- Takes the drive from a servo's motor and passes it to the pinion fixed at its centre.
- Driver: nine teeth, module 0.3, 20°, shift +0.5, at 8.55 mm centres. Ratio 16:3. The driver's axis is located from the other side of the case, so allow for some error in the centres.
- Centre pinion: 13 teeth, module 0.3, shift +0.5, root 3.45 mm. Its teeth are turned to 4.2 mm over the lowest 0.8 mm.
- Heights from the wheel's underside: deck −0.3 mm, next moving part +1.1 mm.
- Fixed wall 7.65 mm from the axis.
- 10.3 N at the teeth at stall; 5,440 rpm, greased.
- 3,000 a year.

The ratio asks for 48 teeth. With a shift of −0.5, to suit the pinion, the wheel is 14.7 mm across and clears the wall by 0.3 mm.

It is 0.8 mm thick, the length of the pinion's turned-down teeth, and leaves 0.3 mm below the part above. The tooth load is only 10.3 N, so wear at speed decides the material: 16MnCr5, hobbed and hardened.

The centre hole is broached to the form of the pinion's short teeth, 0.012 mm tight. Their tips centre the wheel and their flanks carry the torque, so neither key nor weld is needed. Between the teeth the hole stands clear of the pinion's root, at 3.6 mm.

Each outer tooth is thinned by 0.04 mm, so an error in the motor's position doesn't jam the mesh.

The model, in CadQuery:

```python
"""First wheel."""

import math
import cadquery as cq

STAGE_1 = (0.3, 9, 48, 0.5)
STAGE_2 = (0.3, 13, 44, 0.5)
BACKLASH, MOTOR_BACKLASH = 0.008, 0.04  # off each tooth; more off the first wheel, as the motor's pilot is bored from the other side
PRESSURE_ANGLE = 20


def pinion_of(stage):
    return stage[0], stage[1], stage[3]


def wheel_of(stage):
    return stage[0], stage[2], -stage[3]


def tip_d(module, teeth, shift):
    return module * (teeth + 2 + 2 * shift)


def stub_d(module, teeth, shift):
    """A pinion's teeth are turned down to this where they are pressed into its wheel."""
    return module * (teeth + 2 * shift)


WHEEL_1_T = 0.8
WHEEL_1_PILOT = 3.6
STUB_PRESS = 0.012  # it closes the bore of the pinion by 0.005; the teeth carry the torque


def toothed(module, teeth, shift, thinning=BACKLASH, outer=None, root=None):
    """Involute teeth, the first on +x; outer and root are diameters that cut them short."""
    alpha = math.radians(PRESSURE_ANGLE)
    base = module * teeth / 2 * math.cos(alpha)
    high = (outer or tip_d(module, teeth, shift)) / 2
    low = (root or module * (teeth - 2.5 + 2 * shift)) / 2
    start = max(low, base)
    middle = (start + high) / 2
    thickness = module * (math.pi / 2 + 2 * shift * math.tan(alpha)) - thinning

    def point(radius, side, tooth=0):
        roll = math.acos(base / max(radius, base))
        half = thickness / (module * teeth) + math.tan(alpha) - alpha - math.tan(roll) + roll
        turn = 2 * math.pi * tooth / teeth + side * half
        return radius * math.cos(turn), radius * math.sin(turn)

    gear = cq.Workplane("XY").moveTo(*point(low, -1))
    for tooth in range(teeth):
        if start > low:
            gear = gear.lineTo(*point(start, -1, tooth))
        gear = (
            gear.threePointArc(point(middle, -1, tooth), point(high, -1, tooth))
            .threePointArc(point(high, 0, tooth), point(high, 1, tooth))
            .threePointArc(point(middle, 1, tooth), point(start, 1, tooth))
        )
        if start > low:
            gear = gear.lineTo(*point(low, 1, tooth))
        gear = gear.threePointArc(point(low, 0, tooth + 0.5), point(low, -1, tooth + 1))
    return gear.close()


def socket_outline(stage, pilot):
    """The broached hole of a wheel; the stub teeth of that stage's pinion are pressed into it and centre it on their tips."""
    pinion = pinion_of(stage)
    return toothed(*pinion, thinning=BACKLASH + STUB_PRESS, outer=stub_d(*pinion) - STUB_PRESS, root=pilot)


wheel = toothed(*wheel_of(STAGE_1), thinning=MOTOR_BACKLASH).extrude(WHEEL_1_T)
wheel = wheel.cut(socket_outline(STAGE_2, WHEEL_1_PILOT).extrude(WHEEL_1_T))

result = wheel
```
